Two of these guide the pressure bar of a hand shear as it moves 5 mm down onto the sheet; with 200 shears a year that makes 400. Take the lower edge of the beam behind as datum. The bar is 15 mm thick, its back runs 18 mm in front of the beam, and its top is 74 mm above the datum when raised. A separate flat plate will close the guide in front; from the spring's seat up it has a 22 mm wide notch, open at the top, into which spring and washer stand out by up to 2.4 mm. A 10 mm shoulder screw rises from the middle of the bar's top. On it a return spring of 16 mm diameter, under a 20 mm washer, lifts the bar and needs a fixed seat 8 mm above the bar; its force goes from 80 to 135 N. Two M8 threads in the beam are 46 mm apart and 93 mm above the datum.

The bar needs a way behind it, and the spring a shelf above it. One S235 block, 70 mm wide and 109 mm high, gives both and is milled from bar.

A step 15.2 mm deep leaves the bar 0.2 mm of play once the front is closed. It guides the bar over 74 mm of its height when raised and 69 mm when lowered, so the bar stays upright. Above the step an 8 mm bridge carries the spring, with a 10.5 mm hole for the shoulder screw. At 135 N the bridge is hardly loaded.

Over the bridge a 22 mm wide pocket, open at the front and top, clears spring and washer and lets a fitter see and reach them. It leaves 14.5 mm of steel at the back. The two 9 mm screw holes pass beside it, with 7.5 mm of wall between.

The part in OpenSCAD (millimetres):

```openscad
// Guide block. Origin: the middle of its lower edge on the beam. The pressure bar slides in its step.

$fn = 96;

CLEARANCE_M8 = 9;  // ISO 273 medium
TABLE_H = 760;
BEAM_X = 740;
BEAM_T = 20;
BEAM_Z = 775;
BEAM_BACK = BEAM_X + BEAM_T;
PRESSER_X = 778;
PRESSER_T = 15;
PRESSER_H = 80;
PRESSER_GAP = 5;
RUBBER_T = 4;
PRESSER_Z = TABLE_H + PRESSER_GAP + RUBBER_T;
PRESSER_TOP = PRESSER_Z + PRESSER_H;
BLOCK_W = 70;
BLOCK_H = 109;
BLOCK_BRIDGE = 8;
SLIDE_PLAY = 0.2;
BLOCK_WAY = PRESSER_X - SLIDE_PLAY / 2 - BEAM_BACK;  // the face that the bar slides on
BLOCK_D = BLOCK_WAY + PRESSER_T + SLIDE_PLAY;
BLOCK_BOLTS = [-23, 23];
BLOCK_BOLT_Z = 868;
GUIDE_HOLE = 10.5;
SPRING_X = PRESSER_X + PRESSER_T / 2 - BEAM_BACK;
SPRING_Z = PRESSER_TOP + BLOCK_BRIDGE;
SPRING_ROOM = 22;
eps = 0.01;

module step() {
    translate([BLOCK_WAY, -BLOCK_W / 2 - eps, -eps])
        cube([BLOCK_D, BLOCK_W + 2 * eps, PRESSER_TOP - BEAM_Z + eps]);
}

// open to the front and to the top
module spring_room() {
    translate([0, 0, SPRING_Z - BEAM_Z])
        linear_extrude(BLOCK_H)
            hull()
                for (x = [SPRING_X, BLOCK_D + SPRING_ROOM / 2])
                    translate([x, 0]) circle(d = SPRING_ROOM);
}

module guide_hole() {
    translate([SPRING_X, 0, -eps])
        cylinder(d = GUIDE_HOLE, h = BLOCK_H + 2 * eps);
}

module bolt_holes() {
    for (y = BLOCK_BOLTS)
        translate([-eps, y, BLOCK_BOLT_Z - BEAM_Z])
            rotate([0, 90, 0])
                cylinder(d = CLEARANCE_M8, h = BLOCK_D + 2 * eps);
}

difference() {
    translate([0, -BLOCK_W / 2, 0])
        cube([BLOCK_D, BLOCK_W, BLOCK_H]);
    step();
    spring_room();
    guide_hole();
    bolt_holes();
}
```
